- Job: hold four folding arms of a toy quadcopter either open or folded; a child moves them by hand.
- Datum: centre of the 85 mm ball, Z up; mm.
- Arm pins: level, at Z 31.3, 24.4 from the centre line, 90° apart.
- Each pin carries a greased plastic knuckle, 9.4 wide, with two flats 2.2 from the pin. They meet in a point of 0.8 radius, 3.2 from the pin. The open flat faces the centre line.
- Two motor leads leave each knuckle's middle in a way 2.2 wide, about Z 28.5, and must touch no metal.
- Seat: 9 mm boss at Z 22.5 with one 1.4 screw. Four 1.75 pegs stand at radius 7.5, midway between the arms.
- Room: from Z 19.5 up to Z 35.2 near the knuckles.
- Stops: two ribs outside each tine, 2.9 to either side of its middle, hold it 22.7 from the centre line near Z 27 until the knuckle takes over.
- Hold at least 35 mN·m open and 15 folded.
- Quantity: 100,000 a year.

Four hinges need four springs, and one stamping can be all of them. It is a cross of 0.45 mm stainless 301 with a tine turned up at each end against a knuckle. One screw holds it, and the pegs sit in its 1 mm inner corners, so it cannot turn.

A tine alone is too short to give way by the 1 mm between flat and point. So the level legs do the springing: they are 8.6 mm wide, cranked slightly down near the seat, and bow as the point passes. The model has the free shape, to which the leaf is stamped. Stamped to the shape it takes with the arms open, it would have almost no preload and hold about 11 mN·m at most, far short of the 35 needed. So the legs are cranked down 5 degrees, straight from there to the knee, and the knee is bent 85 degrees; with the arms open these become 2 and 86, and the legs bow up by 8. Free, the tines lean out 10 degrees, and the stops press them in by about 0.9 mm as the leaf is pushed down onto its seat.

Each tine is forked by a 2.8 mm slot, wider than the leads' way and reaching below them: it starts at Z 24.3 on the free leaf, and at Z 26.5 with the arms open. The tines then lean in 2 degrees, and their tips bend in by 30 more to lead them past the knuckles during assembly.

By estimate, it holds 41 mN·m open and 21 folded. Stress on the point is high, so the strip must be hard, and a cycling test comes first.

The model, in CadQuery:

```python
"""Detent leaf, in the free shape to which it is stamped."""

import math
import cadquery as cq


def sin(degrees):
    return math.sin(math.radians(degrees))


def cos(degrees):
    return math.cos(math.radians(degrees))


def polar(radius, degrees):
    return radius * cos(degrees), radius * sin(degrees)


BALL_R = 42.5
NOSE_TURN = 45
HINGE_CIRCLE = 39.7  # from the ball's centre to each hinge
HINGE_FROM_TOP = 38  # degrees down the body's sphere
SEAM_Z, HINGE_R = polar(HINGE_CIRCLE, HINGE_FROM_TOP)  # the shells part at the height of the hinges
ARM_ANGLES = [90 * k - NOSE_TURN for k in range(4)]
CLEAR_D = 1.6
CAM_FLAT = 2.2
LEAF_T, LEAF_W, LEAF_BEND_R, LEAF_CORNER = 0.45, 8.6, 1.8, 1
LEAF_Z = 22.5
LEAF_LEAN = 2
LEAF_CRANK_X = 6
LEAF_CRANK = 2
LEAF_BOW_X, LEAF_BOW = 13, 8  # the leg's elastic bow with the arm open; free, it is straight
LEAF_CRANK_FREE, LEAF_KNEE_FREE = 5, 85  # the bends as stamped; with the arm open they become 2 and 86
LEAF_TIP_Z, LEAF_TIP, LEAF_LEAD = 33.5, 1.4, 30  # the tips lead the tines past the knuckles as the shells close
LEAF_R = HINGE_R - CAM_FLAT + 0.1  # a tine's outer face, at the height of the pin, with the arm open
FORK_W, FORK_Z = 2.8, 24.3  # wider than the knuckle's groove, so that the leads touch no steel; with the arm open its foot stands at 26.5


def at_arms(shape):
    """A feature of the body, drawn along +X, at each of the four arms."""
    return [shape.rotate((0, 0, 0), (0, 0, 1), angle) for angle in ARM_ANGLES]


def leaf_line():
    """Middle, crank, knee, and both ends of the tip, on the middle face of one leg of the free leaf; its lengths are those of the leg with the arm open."""
    crank = cq.Vector(LEAF_CRANK_X, LEAF_Z + LEAF_T / 2)
    bow = crank + cq.Vector(*polar((LEAF_BOW_X - LEAF_CRANK_X) / cos(LEAF_CRANK), -LEAF_CRANK))
    neck = cq.Vector(LEAF_R - LEAF_T / 2 + (SEAM_Z - LEAF_TIP_Z) * sin(LEAF_LEAN), LEAF_TIP_Z)
    slope = LEAF_BOW - LEAF_CRANK
    knee = bow + cq.Vector(*polar((neck - bow).dot(cq.Vector(*polar(1, LEAF_LEAN))) / cos(slope - LEAF_LEAN), slope))
    leg, tine = (bow - crank).Length + (knee - bow).Length, (neck - knee).Length
    rise = LEAF_KNEE_FREE - LEAF_CRANK_FREE  # the free tine leans out
    knee = crank + cq.Vector(*polar(leg, -LEAF_CRANK_FREE))
    neck = knee + cq.Vector(*polar(tine, rise))
    return [cq.Vector(0, crank.y), crank, knee, neck, neck + cq.Vector(*polar(LEAF_TIP, rise + LEAF_LEAD))]


def leaf_profile(line):
    """The leaf's thickness about its middle line: out along one face, back along the other."""
    profile = cq.Workplane("XZ").moveTo(0, LEAF_Z)
    for path in (line, line[::-1]):
        ways = [(b - a).normalized() for a, b in zip(path, path[1:])]
        sides = [cq.Vector(way.y, -way.x) * (LEAF_T / 2) for way in ways]
        for i, corner in enumerate(path[1:-1]):
            reach = (LEAF_BEND_R + LEAF_T / 2) * math.tan(ways[i].getAngle(ways[i + 1]) / 2)
            start = corner - ways[i] * reach + sides[i]
            end = corner + ways[i + 1] * reach + sides[i + 1]
            profile = profile.lineTo(start.x, start.y).tangentArcPoint((end.x, end.y), relative=False)
        for end in (path[-1] + sides[-1], path[-1] - sides[-1]):
            profile = profile.lineTo(end.x, end.y)
    return profile.close()


def leaf_leg():
    """A quarter of the leaf; the motor's leads pass between its tines."""
    line = leaf_line()
    fork = (
        cq.Workplane("XY", origin=(0, 0, FORK_Z))
        .box(HINGE_R, FORK_W, BALL_R, centered=(False, True, False))
        .edges("|X")
        .fillet(1)
    )
    leg = leaf_profile(line).extrude(LEAF_W / 2, both=True).cut(fork)
    return (
        leg.edges("%LINE")
        .filter(lambda e: abs(e.Length() - LEAF_T) < 0.01 and e.Center().z > line[-1].y - 0.2)
        .fillet(0.8)
    )


def make_detent_leaf():
    leaf, *others = at_arms(leaf_leg())
    for leg in others:
        leaf = leaf.union(leg)
    leaf = (
        leaf.edges("|Z")
        .filter(lambda e: math.hypot(e.Center().x, e.Center().y) < LEAF_W)
        .fillet(LEAF_CORNER)
    )
    return leaf.cut(cq.Workplane("XY", origin=(0, 0, LEAF_Z)).circle(CLEAR_D / 2).extrude(SEAM_Z - LEAF_Z))


result = make_detent_leaf()
```
